In a wet robot's gripper, of which 240 are built a year, a crossbar slides 7 mm forward on a guide block and moves a lever at each side to push a wafer. Datum is the centre of the block's top, which has M2 threads 4 mm fore and aft and 6 to each side. The levers' carriers take M2 screws 68.5 out, 3 fore and aft, outside slots 3.6 mm high in the box; 5 mm springs of 0.4 wire push from behind at ±35, 1.5 up, 5.5 back, with 2 N each. An air rod with an M2 thread pushes it back with 12 N at +22, 2.5 down, 5.5 forward. Two light beams at −20, 18.5 forward and 11 back, about level with the block's top, must tell open (travel under 0.8), held (4.9 to 6.2) and empty (beyond).

The ends show outside in the wet, and M2 threads must hold in thin metal, so I use 303 stainless. A bar 11 × 3 mm and 142 long leaves 0.3 mm above and below in the slots.

Lug, tongues and vane are milled in one piece with the bar, so they need no aligning. A lug 4 mm thick reaches down to the air rod. Tongues 2.4 mm wide enter the springs' 4.2 mm bore and keep them in place. Round the block the bar widens to 15 mm for the countersunk guide screws.

A vane 2 mm thick passes both beams. At rest it blocks the rear one; a window in it frees that beam from 0.8 to 6.2 mm, and its front edge reaches the front beam at 4.9. Rear alone means open, front alone held, both empty, and neither a wafer out of place.

CAD program (build123d, mm):

```python
"""Yoke. Crosses the box on the guide; only its two ends show. Forward is -x, up is +z; the centre of the block's top lies at (-90.5, 0, 0)."""

from collections import namedtuple
from build123d import *

def both(*points):
    """Each point with its mirror image in y."""
    return [(x, side * y, *rest) for x, y, *rest in points for side in ((1, -1) if y else (1,))]


def shifted(points, by):
    return [(x + by[0], y + by[1], *rest) for x, y, *rest in points]


PITCH = {1.6: 0.35, 2: 0.4, 2.5: 0.45, 3: 0.5, 4: 0.7, 5: 0.8, 6: 1, 8: 1.25}
CLEARANCE = {1.6: 1.8, 2: 2.4, 2.5: 2.9, 3: 3.4, 4: 4.5, 5: 5.5, 6: 6.6, 8: 9}
SUNK = 0.15  # a countersunk head lies this far under the face
GRIP_STROKE = 7
Guide = namedtuple("Guide", "rail_w rail_h length holes pitch screw width height block_l lift across along depth")
GRIP_GUIDE = Guide(7, 4.8, 40, 3, 15, 2, 17, 8, 22.5, 1.5, 12, 8, 2.5)
YOKE_T = 3
YOKE_FRONT = -96
YOKE_BACK = -85
YOKE_HALF = 71
YOKE_X = (YOKE_FRONT + YOKE_BACK) / 2
YOKE_END_SCREWS = [(YOKE_X - 3, 68.5), (YOKE_X + 3, 68.5)]
YOKE_LUG = (4, 8, 5.5)
CYLINDER_Y = 22
ROD_Z = 5.5
SPRING_Y = 35
OPEN_UNTIL, HELD_FROM, EMPTY_FROM = 0.8, 4.9, 6.2  # travel of the yoke; a wafer stops it at 5.4
FRONT_BEAM_X, REAR_BEAM_X, VANE_Y, VANE_W, VANE_DROP, VANE_WINDOW = -109, -79.5, -20, 2, 1, 1.6
X = Vector(1, 0, 0)
Z = Vector(0, 0, 1)
BELOW = (Align.CENTER, Align.CENTER, Align.MAX)


def facing(way, points):
    """Places on a face that looks this way."""
    return [Plane(origin=tuple(p), z_dir=way).location for p in points]


def on_top(points, z=0):
    return [Pos(x, y, z) for x, y in points]


def outline(corners):
    """A sketch through corners (x, y) or (x, y, radius)."""
    with BuildSketch() as plan:
        Polygon(*[c[:2] for c in corners], align=None)
        for x, y, *radius in corners:
            if radius:
                fillet(plan.vertices().sort_by_distance((x, y, 0))[0], radius[0])
    return plan.sketch


def rectangle(x0, x1, y0, y1, radius=0):
    corner = (radius,) if radius else ()
    return outline([(x0, y0, *corner), (x1, y0, *corner), (x1, y1, *corner), (x0, y1, *corner)])


def boss(sketch, z0, z1, mode=Mode.ADD):
    extrude(Pos(0, 0, z0) * sketch, amount=z1 - z0, dir=Z, mode=mode)


def pocket(sketch, z0, z1):
    boss(sketch, z0, z1, Mode.SUBTRACT)


def holes(places, diameter, depth, lead_in=0):
    with Locations(*places):
        Cylinder(diameter / 2, depth, align=BELOW, mode=Mode.SUBTRACT)
        if lead_in:
            Cone(diameter / 2, diameter / 2 + lead_in, lead_in, align=BELOW, mode=Mode.SUBTRACT)


def drilled(places, size, depth):
    holes(places, CLEARANCE[size], depth)


def countersunk(places, size, depth):
    holes(places, CLEARANCE[size], depth, size + SUNK - CLEARANCE[size] / 2)


def tapped(places, size, depth, blind=True, run_out=3):
    """Threads stand at their major diameter; a blind one is drilled run_out pitches deeper."""
    holes(places, size, depth)
    if blind:
        holes(places, round(size - PITCH[size] + 0.01, 1), depth + run_out * PITCH[size])


def block_holes(guide):
    return both((guide.along / 2, guide.across / 2), (-guide.along / 2, guide.across / 2))


thick, wide, deep = YOKE_LUG
with BuildPart() as yoke:
    with BuildSketch():
        add(rectangle(YOKE_FRONT, YOKE_BACK, -YOKE_HALF, YOKE_HALF, 1.5))
        add(rectangle(YOKE_FRONT - 2, YOKE_BACK + 2, -11, 11, 1.5))
        for y in (SPRING_Y, -SPRING_Y):  # tongues in the springs
            add(rectangle(YOKE_X, YOKE_BACK + 4, y - 1.2, y + 1.2, 0.8))
    extrude(amount=YOKE_T)
    sides = (VANE_Y - VANE_W / 2, VANE_Y + VANE_W / 2)  # vanes for the sensors
    boss(rectangle(FRONT_BEAM_X + HELD_FROM, REAR_BEAM_X + GRIP_STROKE + 1.5, *sides), -VANE_DROP, YOKE_T)
    pocket(rectangle(REAR_BEAM_X + OPEN_UNTIL, REAR_BEAM_X + EMPTY_FROM, *sides), -VANE_DROP, VANE_WINDOW)
    boss(rectangle(YOKE_FRONT, YOKE_FRONT + thick, CYLINDER_Y - wide / 2, CYLINDER_Y + wide / 2), -deep, 0)
    drilled(facing(-X, [(YOKE_FRONT, CYLINDER_Y, ROD_Z - GRIP_GUIDE.height)]), 2, thick)
    countersunk(on_top(shifted(block_holes(GRIP_GUIDE), (YOKE_X, 0)), YOKE_T), 2, YOKE_T)
    tapped(on_top(both(*YOKE_END_SCREWS), YOKE_T), 2, YOKE_T, blind=False)

result = yoke.part
```
